Fire inspectors take a viewer out of the door and look for its 20-minute rating, so the rating has to be on the product and stay there. The place for it is the outside of the clamping tube: nickel-plated brass, 13.9 mm in diameter, with 30 mm of plain length in front of its flange.

In use that tube sits in a 14.3 mm hole, and it is turned in there while being tightened, so whatever you add must pass with clearance and not catch. The text needs a panel of about 12 x 20 mm. The viewer may be taken out and refitted several times. 100,000 a year.

Only 0.2 mm is free on each side of the tube, so thickness decides this one. A printed polyester film 0.1 mm thick brings the diameter to 14.1 mm and leaves 0.2 mm in the hole.

The label is 15 mm along the tube and 25 mm round it, which holds the text panel with a margin. It wraps about 206 degrees. The ends don't meet, so there is no overlap to double the thickness.

Polyester doesn't tear or soak as paper does when the tube is turned in a damp hole. The corners have a 1 mm radius, because a square corner is the first to lift when it rubs. It is die cut from adhesive film and rolled on by hand.

The model, in FreeCAD:

```python
"""Label. The fire listing label, wrapped round the clamping tube."""

from math import degrees

import FreeCAD as App
import Part
from FreeCAD import Vector

BODY_D = 13.9  # outside of the clamping tube, for the standard 9/16 inch door hole
LABEL_W = 15
LABEL_T = 0.1
LABEL_R = 1
LABEL_L = 25

section = Part.Face(
    Part.makePolygon(
        [
            Vector(BODY_D / 2, 0, 0),
            Vector(BODY_D / 2 + LABEL_T, 0, 0),
            Vector(BODY_D / 2 + LABEL_T, 0, LABEL_W),
            Vector(BODY_D / 2, 0, LABEL_W),
            Vector(BODY_D / 2, 0, 0),
        ]
    )
)
label = section.revolve(Vector(0, 0, 0), Vector(0, 0, 1), degrees(2 * LABEL_L / BODY_D))

# the short edges through the thickness, at the four corners
corners = [e for e in label.Edges if e.Length < 2 * LABEL_T]
label = label.makeFillet(LABEL_R, corners)

result = label
Part.show(result)
```
